I need the rigid centre of a 100 mm robot wheel. z = 0 is the middle of the tyre, +z faces the motor, mm.

A soft tyre, 26 wide, is moulded round it and must neither creep sideways nor slip. At the middle is a metal hub with a knurled shank: 10.1 across before knurling, ridges 0.1 higher a side, 26 long. The hub's 15 mm shoulder bears on this part at z = 15.5, and the shank runs from there to z = -10.5.

The wheel carries 25 N at the tread and passes 0.72 N m from hub to tyre when the robot is stalled. It will be dropped and kicked. Nothing limits it on the outer side, but it should stand out of the tyre by no more than 2 mm. Indoor use; 4,000 a year.

The tyre is moulded on, so the core should be a plastic that stands the second shot and takes knocks. PP does both, and 4,000 a year carries a two-plate mould.

The rim is 79 mm across at its edges and 3.2 to 4.4 thick with its draft, round a web of 3.8. To key the tyre, a rib 85 mm across and 2 wide runs round the middle and stops sideways creep. On each side of it 30 teeth, 2.4 mm wide, drive the tyre. The two rows are staggered by half a pitch. The mould parts on that rib.

The boss is 29.5 mm long, from the shoulder to 1 mm past the tyre, so it supports the whole shank on both sides of the load. Its hole is reamed to 10 mm for the knurl, with 2.8 mm of wall round it at the ends, edge breaks aside. Six ribs, 2.2 mm thick, stiffen the cored outer side between boss and rim. PP creeps under a press fit, so the hub's grip needs a test over time.

The model, in build123d:

```python
"""Wheel core."""

import math
from build123d import *

TYRE_W = 26
RIM_D, RIM_WALL, RIM_EDGE_R = 79, 3.8, 0.8
WEB_TOP, WEB_FILLET = 5, 3
BOSS_D, BOSS_TOP, BOSS_DRAFT = 15.6, 15.5, 3
WEB_T, BOSS_FOOT, RIBS, RIB_T, RIB_H = RIM_WALL, -14, 6, 2.2, 9  # the outer face is cored out and ribbed
CORE_DRAFT = 1
ANCHOR_D, ANCHOR_RIB_T = 85, 2  # rib that keys the tyre sideways
ANCHORS, ANCHOR_W, ANCHOR_H = 30, 2.4, 8  # two staggered rows of teeth that drive the tyre
CORE_BORE = 10


def slope(height, angle):
    return height * math.tan(math.radians(angle))


def half_section(*corners):
    """A section to revolve about Z, from corners (radius, z) or (radius, z, fillet)."""
    with BuildSketch() as section:
        Polygon(*[corner[:2] for corner in corners], align=None)
        for corner in corners:
            if len(corner) == 3:
                fillet(section.vertices().sort_by_distance((*corner[:2], 0))[0], corner[2])
    return Plane.XZ * section.sketch


half, bore, boss, rim, web_under = TYRE_W / 2, CORE_BORE / 2, BOSS_D / 2, RIM_D / 2, WEB_TOP - WEB_T
rim_in, rim_out, rib = rim - RIM_WALL, rim + slope(half, CORE_DRAFT), ANCHOR_RIB_T / 2
tooth_from, tooth_to = rim - 1, ANCHOR_D / 2 - 0.1
with BuildPart() as core:
    revolve(half_section(
        (bore, BOSS_TOP - 0.5), (bore + 0.5, BOSS_TOP), (boss, BOSS_TOP, 0.4), (boss + slope(BOSS_TOP - WEB_TOP, BOSS_DRAFT), WEB_TOP, WEB_FILLET),
        (rim_in - slope(half - WEB_TOP, BOSS_DRAFT), WEB_TOP, WEB_FILLET), (rim_in, half, RIM_EDGE_R), (rim, half),
        (rim_out, rib), (ANCHOR_D / 2, rib), (ANCHOR_D / 2, -rib), (rim_out, -rib), (rim, -half), (rim_in + 0.6, -half, RIM_EDGE_R),
        (rim_in + 0.6 - slope(half + web_under, CORE_DRAFT), web_under, 1), (boss + slope(web_under - BOSS_FOOT, CORE_DRAFT), web_under, 1),
        (boss, BOSS_FOOT, 0.4), (bore, BOSS_FOOT)), Axis.Z)
    with BuildSketch(Plane.XY.offset(web_under)):
        with PolarLocations((boss + rim_in) / 2, RIBS):
            Rectangle(rim_in - boss + 2.4, RIB_T)
    extrude(amount=-RIB_H, taper=CORE_DRAFT)
    for side, stagger in ((1, 0), (-1, 180 / ANCHORS)):
        with BuildSketch():
            with PolarLocations((tooth_from + tooth_to) / 2, ANCHORS, stagger):
                Rectangle(tooth_to - tooth_from, ANCHOR_W)
        extrude(amount=side * ANCHOR_H, taper=CORE_DRAFT)

result = core.part
```
